Close the battery and electronics box at the tail of a mower, and carry its control panel. The side plates are 594 mm apart inside. Measure back from the box's front wall and down from the side plates' top edge.

That edge runs level to 110 mm back, slopes to 163 mm back and 58 mm down, and then drops upright. The front wall's top is 5 mm down; the box floor ends 157 mm back and 278 mm down. Threaded tabs will be welded along the sides.

The panel faces the operator behind the machine: a 22 mm display, five 16 mm devices, and a 22 mm charging socket with two M4 screws 40 mm apart. The largest face, the socket's, is 52 mm across the machine and 35 mm along the panel. Allow 26 mm behind. A 120 × 72 mm rating plate goes on the tail, with four 3 mm rivets on 108 × 60 mm. Rain must stay out. Build 1,500 a year.

One folded sheet covers top, slope and tail, so no seam lies above the electronics. I use 2 mm DC01, with every hole laser-cut before the three bends. At 593.2 mm wide it clears each side plate by 0.4 mm, which leaves room for both coats of paint.

Most rain would enter at the front edge. A 16 mm lip folds down in front of the box's wall, 0.5 mm from it, and overlaps it by 11 mm. Water then drips outside the box. At the tail the sheet runs down to 280 mm, 2 mm past the floor's underside. The narrow gaps at the side plates have no seal, so the closed box needs a spray test.

The slope, 79 mm long at about 48°, faces a standing operator, so the devices go there in a single row. A pitch of 81 mm fits all seven in 486 mm and leaves room for gloved fingers. The row lies 36 mm down the slope, clear of both bends. Holes are 0.2 to 0.3 mm over the devices' threads.

CAD program (OpenSCAD, mm):

```openscad
// Rear cover.
//
// x points forward, y to the left and z up. The front face of the box's front wall is at x = -300, the side plates' top edge at z = 560, and y = 0 is midway between the plates.

$fn = 96;
eps = 0.01;

SIDES = [-1, 1];
CLEAR_M4 = 4.5;  // clearance hole

HALF = 300;  // centre to the outside of a side plate
SIDE_T = 3;
INSIDE = HALF - SIDE_T;
SKIN_T = 2;  // sheet of this cover and of the box
SKIN_HALF = INSIDE - 0.4;  // over skins and tabs, with room for both coats
TOP = 560;
TAIL_X = -463;
TAIL_FOOT = 280;
SLOPE_TOP = [-410, TOP];
SLOPE_FOOT = [TAIL_X, 502];
SLOPE_ANGLE = atan2(SLOPE_TOP[1] - SLOPE_FOOT[1], SLOPE_TOP[0] - SLOPE_FOOT[0]);
PANEL_PITCH = 81;  // the row of devices
PANEL_DOWN = 36;  // from the top of the slope
PANEL_HOLES = [22.3, 16.2, 16.2, 16.2, 16.2, 16.2, 22.3];  // from left to right
PORT_SCREWS = 40;
PLATE_AT = [-230, 424];
PLATE_RIVETS = [108, 60];
BULKHEAD_X = -300;
BEND_STEPS = 24;  // facets in each bend

function polar(centre, radius, angle) = centre + radius * [cos(angle), sin(angle)];

// Direction of the path's leg i.
function way(path, i) = atan2(path[i + 1][1] - path[i][1], path[i + 1][0] - path[i][0]);

// The line at distance d to the right of a clockwise path, its bends centred at distance c.
function beside(path, d, c) =
    let (last = len(path) - 1)
    [
        polar(path[0], d, way(path, 0) - 90),
        for (i = [1 : last - 1])
            let (
                a = way(path, i - 1),
                b = way(path, i),
                centre = polar(path[i], c / cos((a - b) / 2), (a + b) / 2 - 90)
            )
            for (s = [0 : BEND_STEPS])
                polar(centre, c - d, a + 90 + (b - a) * s / BEND_STEPS),
        polar(path[last], d, way(path, last - 1) - 90)
    ];

// The section of a sheet that lies to the right of a clockwise path, with bends of inside radius r.
module folded(path, t, r) {
    near = beside(path, 0, r + t);
    far = beside(path, t, r + t);
    polygon(concat(near, [for (i = [len(far) - 1 : -1 : 0]) far[i]]));
}

// Place k of the rear slope, from the left; z points outward.
module on_panel(k) {
    p = polar(SLOPE_TOP, -PANEL_DOWN, SLOPE_ANGLE);
    translate([p[0], (3 - k) * PANEL_PITCH, p[1]])
        rotate([0, -SLOPE_ANGLE, 0])
            children();
}

module grid(at, size) {
    for (i = SIDES, j = SIDES)
        translate([at[0] + i * size[0] / 2, at[1] + j * size[1] / 2])
            children();
}

lip = BULKHEAD_X + SKIN_T + 0.5;

module cover() {
    difference() {
        rotate([90, 0, 0])
            linear_extrude(height = 2 * SKIN_HALF, center = true)
                folded([[TAIL_X, TAIL_FOOT], SLOPE_FOOT, SLOPE_TOP, [lip, TOP], [lip, TOP - 16]], SKIN_T, SKIN_T);

        for (k = [0 : len(PANEL_HOLES) - 1])
            on_panel(k)
                cylinder(d = PANEL_HOLES[k], h = 3 * SKIN_T, center = true);

        on_panel(6)
            for (side = SIDES)
                translate([0, side * PORT_SCREWS / 2, 0])
                    cylinder(d = CLEAR_M4, h = 3 * SKIN_T, center = true);

        translate([TAIL_X - eps, 0, 0])
            rotate([90, 0, 90])
                linear_extrude(height = SKIN_T + 2 * eps)
                    grid(PLATE_AT, PLATE_RIVETS)
                        circle(1.6);
    }
}

cover();
```
